A small two-wheel-drive robot steers by turning its wheels at different speeds, on hard indoor floors and ramps. It needs a tyre that grips and that stays on without glue.

Widths count from the wheel's middle, in mm:
- The axle runs 33.5 above the floor; this keeps the deck level.
- Rim: plastic, 52 across and 25 wide. On each side a groove lies between 10.1 and 11.5, its floor 50 across, behind a lip that ends at 12.5.
- Inboard, fixed parts begin at 13.7: two screw heads, which reach out to 25.1 from the axle. All others begin at 16.
- Load about 2.1 N on each wheel with the 4 N payload midway between axle and caster, and at most 3.2 N with it over the axle; pull 0.6 N in steady running and up to 2.3 N at stall.
- Fitted by hand; it must not creep off the rim when the robot turns on the spot.
- Light: the whole robot may weigh 250 g.
- Quantity: 40,000 a year.

In steady running pull and load ask for a friction of 0.6 / 2.1 = 0.3, which natural rubber gives easily on a clean floor. At stall they ask for 2.3 / 2.1 = 1.1, and more than about 1 can't be counted on, so the wheels may spin before the motors stall. With the payload over the axle it would be 2.3 / 3.2 = 0.7 at best, but the caster would then bear next to nothing and the robot would tip forward when it brakes. So the payload stays midway, and the controller must hold the pull to about 1 N a wheel: 1 / 2.1 = 0.5 leaves room for the load that shifts to the caster when the robot speeds up. The tyre is pressed in one piece, 67 mm across and 26 mm wide.

It is hollow to save weight and to let the tread flatten a little under so small a load. The wall under the tread grooves is 1.8 mm.

A 1.3 mm bead on each side drops into the rim's groove. The beads are moulded to 48.5 mm, 3% under the groove's floor, so they stay tight. Over the 52 mm lip they stretch by 7%, which a hand can do.

The tread is crowned and falls by 1.6 mm toward the shoulders. On a hard floor it touches near the middle and scrubs less in a turn. Three grooves run round it, 0.9 mm deep. Cross grooves divide it into 25 pitches of chevrons and shoulder blocks.

CAD program (CadQuery, mm):

```python
"""Tyre."""

from math import degrees, radians, tan
import cadquery as cq

SNUG = 0.04  # on the round faces that centre a push fit; half of it in hard plastics
LEAD_IN = 0.3
END_PLAY = 0.1  # the cross grooves are twice this shallower than the grooves round the tread
TYRE_D, TYRE_W = 67, 26
CROWN_DROP, SHOULDER_Z, SIDEWALL_R = 1.6, 10.5, 29
TREAD_PITCHES, TREAD_DEPTH = 25, 0.9
GROOVE_W, GROOVE_END_R = 2.4, 29.6
NOTCH_FLOOR, NOTCH_FLARE = 1.5, 40  # over the shoulders the grooves have sloping flanks: floor width, degrees
CHEVRON_Z, CHEVRON_RISE, SHOULDER_BLOCK_Z = (0.9, 6.1), 4, 7.8
TYRE_WALL = 1.8  # under the grooves
BEAD_Z, TYRE_STRETCH = 10.2, 0.03  # the beads are moulded so much smaller than their seats
RIM_D, RIM_W, RIM_LIP = 52, 25, 1
RIM_SEAT_R = 25


def tread_radius(z):
    return TYRE_D / 2 - CROWN_DROP * (z / SHOULDER_Z) ** 2


def tyre_section():
    """A hollow shell with three grooves round it, as moulded: its beads are stretched into the grooves behind the rim's lips."""
    half, lip_z, bore = TYRE_W / 2, RIM_W / 2 - RIM_LIP, RIM_SEAT_R * (1 - TYRE_STRETCH)
    near, far = CHEVRON_Z
    foot = (RIM_D - SNUG) / 2
    top = lambda z: (tread_radius(z), z)
    floor = lambda z: (tread_radius(z) - TREAD_DEPTH, z)
    lining = lambda z: cq.Vector(tread_radius(z) - TREAD_DEPTH - TYRE_WALL, 0, z)
    outside = (
        cq.Workplane("XZ")
        .moveTo(floor(near)[0], 0)
        .lineTo(*floor(near))
        .lineTo(*top(near))
        .threePointArc(top((near + far) / 2), top(far))
        .lineTo(*floor(far))
        .lineTo(*floor(SHOULDER_BLOCK_Z))
        .lineTo(*top(SHOULDER_BLOCK_Z))
        .threePointArc(top((SHOULDER_BLOCK_Z + SHOULDER_Z) / 2), top(SHOULDER_Z))
        .tangentArcPoint((SIDEWALL_R, half), relative=False)
        .lineTo(foot, RIM_W / 2)
        .lineTo(foot, lip_z)
        .lineTo(bore, lip_z)
        .lineTo(bore, BEAD_Z)
        .lineTo(SIDEWALL_R - 1, BEAD_Z)
        .wire()
        .val()
    )
    lining_z = BEAD_Z - TYRE_WALL
    inside = cq.Edge.makeThreePointArc(lining(-lining_z), lining(0), lining(lining_z))
    bead = cq.Edge.makeTangentArc(lining(lining_z), inside.tangentAt(1), cq.Vector(SIDEWALL_R - 1, 0, BEAD_Z))
    upper = [*outside.Edges(), bead]
    return cq.Wire.assembleEdges([inside, *upper, *[edge.mirror("XY") for edge in reversed(upper)]])


def cross_grooves():
    """One pitch of the tread's cross grooves: a chevron in the middle, a flared notch over each shoulder."""
    depth = TREAD_DEPTH - 2 * END_PLAY
    near, far = CHEVRON_Z[0] - LEAD_IN, CHEVRON_Z[1] + LEAD_IN
    rise = 2 * TREAD_DEPTH

    def section(r, y, z, floor_w, brim_w):
        points = [(0, -floor_w / 2), (rise, -brim_w / 2), (rise, brim_w / 2), (0, floor_w / 2)]
        return cq.Wire.makePolygon([cq.Vector(r + dx, y + dy, z) for dx, dy in points], close=True)

    chevron = cq.Solid.makeLoft(
        [
            section(tread_radius(z) - depth, y, z, GROOVE_W, GROOVE_W)
            for y, z in ((CHEVRON_RISE / 2, near), (-CHEVRON_RISE / 2, far))
        ],
        True,
    )
    floor = [*[(tread_radius(z) - depth, z) for z in (SHOULDER_BLOCK_Z - LEAD_IN, SHOULDER_Z)], (GROOVE_END_R, TYRE_W / 2 + LEAD_IN)]
    brim = NOTCH_FLOOR / 2 + rise * tan(radians(NOTCH_FLARE))
    notch = cq.Solid.makeLoft([section(r, 0, z, NOTCH_FLOOR, 2 * brim) for r, z in floor], True)
    notch = notch.rotate(cq.Vector(0, 0, 0), cq.Vector(0, 0, 1), -degrees(CHEVRON_RISE / TYRE_D))
    return [chevron, notch, chevron.mirror("XY"), notch.mirror("XY")]


grooves = cross_grooves()
tyre = cq.Workplane("XZ").add(tyre_section()).toPending().revolve(360, (0, 0, 0), (0, 1, 0))
tyre = tyre.cut(
    cq.Compound.makeCompound(
        [
            groove.rotate(cq.Vector(0, 0, 0), cq.Vector(0, 0, 1), (i + 0.5) * 360 / TREAD_PITCHES)
            for i in range(TREAD_PITCHES)
            for groove in grooves
        ]
    )
)

result = tyre
```
